- This ring closes the front of a joint actuator, and the robot's fixed link bolts to it.
- Datum: front face of the gear case, 46 mm across with a 37 mm bore.
- The case has eight M2 threads on a 41 mm circle, at 22.5° and each 45° on. A 2 mm pin stands 2.4 mm out of it on that circle at 101.25°.
- A bearing's outer ring, 37 mm across, stands 1.0 to 1.4 mm out of the case. It mustn't be clamped, nor be able to come out.
- The output, 34 mm across, turns in the middle; the moving link bolts to its face, at 5.2 mm.
- Fixed link: flat, with eight M2.5 screws on the 41 mm circle at 0° and each 45° on.
- Loads: 15 N m of torque and 15 N m of tilt. Dry indoor use.
- Quantity: 1,500 a year.

Link screws and case screws share one circle, so they alternate every 22.5°. I turn the ring from 6061 aluminium, 46 mm across and 4 mm thick. That gives each M2.5 thread 1.6 diameters of length and stays 1.2 mm below the output's face. Even a countersunk M2.5 head is 1.5 mm high, so a flat moving link would strike the fixed link: it needs a boss, at most 34 mm across, that lifts it clear of the fixed link and its screws. Under tilt a screw takes 4 × 15 / (8 × 0.041) = 183 N.

The link needs a flat face, so the M2 holes are countersunk to 4.5 mm, and a 3.8 mm head lies 0.25 mm under it.

A 37.2 mm recess, 1.5 mm deep, takes the bearing. At 37 mm and 1.4 mm it would have no play: the bearing at its highest would touch the recess's floor, and across it would fit line to line, though the pin places the part too. Cut slightly small or shallow, such a recess would clamp the bearing. Turned to ±0.05 mm, this one leaves at least 0.05 mm over the bearing and 0.15 mm across. Above it the bore closes to 35 mm: this lip overlaps the bearing's ring by 1 mm a side, and leaves 0.5 mm round the output. The weak place is the 0.65 mm of metal between recess and link threads, which the recess's 0.2 mm chamfer cuts to 0.45 mm at the rear face. A 0.3 mm chamfer would leave only 0.35 mm there. Thinner yet is the rim outside each M2 countersink: 0.05 mm at the front face, and 0.5 mm level with the top of the screw's head. It carries none of the screw's load, but must be deburred so that the link lies flat.

A blind hole, 3.2 mm deep, takes the pin and leaves the front face closed. The finish is black anodising.

CAD program (OpenSCAD, mm):

```openscad
// Front cap.

$fn = 96;

BODY_D = 46;
CAP_T = 4;
CAP_BORE = 35;
// face for the fixed link: 8 x M2.5
MOUNT_PCD = 41;
MOUNT_HOLES = 8;
MOUNT_THREAD = 2.5;
SMALL_CLEAR = 2.2;
CAP_CSK_D = 4.5;  // ISO 15065, M2: the tallest head stays under the face that the fixed link bolts to
EDGE = 0.2;  // broken edge
LEAD = 0.3;  // lead-in chamfer
PIN_SLIP = 0.02;
PIN_D = 2;
CAP_PIN_ANGLE = 101.25;
CAP_PIN_IN = 2.4;
PIN_ROOM = 0.8;
OUTPUT_BEARING = [30, 37, 4];  // ball bearing 6706-2RS: bore, outside, width
CAP_SEAT = 1;
CAP_PLAY = 0.5;  // over the bearing at its lowest; at its highest, 0.1 is left
RING_PLAY = 0.2;  // round the bearing, on the diameter
RING_D = OUTPUT_BEARING[1];

CAP_RECESS = CAP_SEAT + CAP_PLAY;
CAP_RECESS_D = RING_D + RING_PLAY;

eps = 0.01;

// The recess's mouth has the smaller chamfer, which spares the metal beside the link threads
module cap_outline() {
    polygon([
        [CAP_RECESS_D / 2, EDGE],
        [CAP_RECESS_D / 2 + EDGE, 0],
        [BODY_D / 2 - EDGE, 0],
        [BODY_D / 2, EDGE],
        [BODY_D / 2, CAP_T - EDGE],
        [BODY_D / 2 - EDGE, CAP_T],
        [CAP_BORE / 2 + LEAD, CAP_T],
        [CAP_BORE / 2, CAP_T - LEAD],
        [CAP_BORE / 2, CAP_RECESS],
        [CAP_RECESS_D / 2, CAP_RECESS]
    ]);
}

// Goes down from z = 0, with a 90 degree countersink
module countersunk_hole(d, sink_d, depth) {
    translate([0, 0, -depth])
        cylinder(h = depth + eps, d = d);
    translate([0, 0, -sink_d / 2])
        cylinder(h = sink_d / 2 + eps, r1 = 0, r2 = sink_d / 2 + eps);
}

module pin_hole(d, depth) {
    countersunk_hole(d, d + 2 * LEAD, depth);
}

module on_circle(diameter, angle) {
    rotate(angle)
        translate([diameter / 2, 0, 0])
            children();
}

difference() {
    rotate_extrude($fn = 192)
        cap_outline();

    for (k = [0 : MOUNT_HOLES - 1]) {
        on_circle(MOUNT_PCD, k * 360 / MOUNT_HOLES)
            translate([0, 0, -eps])
                cylinder(h = CAP_T + 2 * eps, d = MOUNT_THREAD);

        on_circle(MOUNT_PCD, (k + 0.5) * 360 / MOUNT_HOLES)
            translate([0, 0, CAP_T])
                countersunk_hole(SMALL_CLEAR, CAP_CSK_D, CAP_T + eps);
    }

    on_circle(MOUNT_PCD, CAP_PIN_ANGLE)
        rotate([180, 0, 0])
            pin_hole(PIN_D + PIN_SLIP, CAP_PIN_IN + PIN_ROOM);
}
```
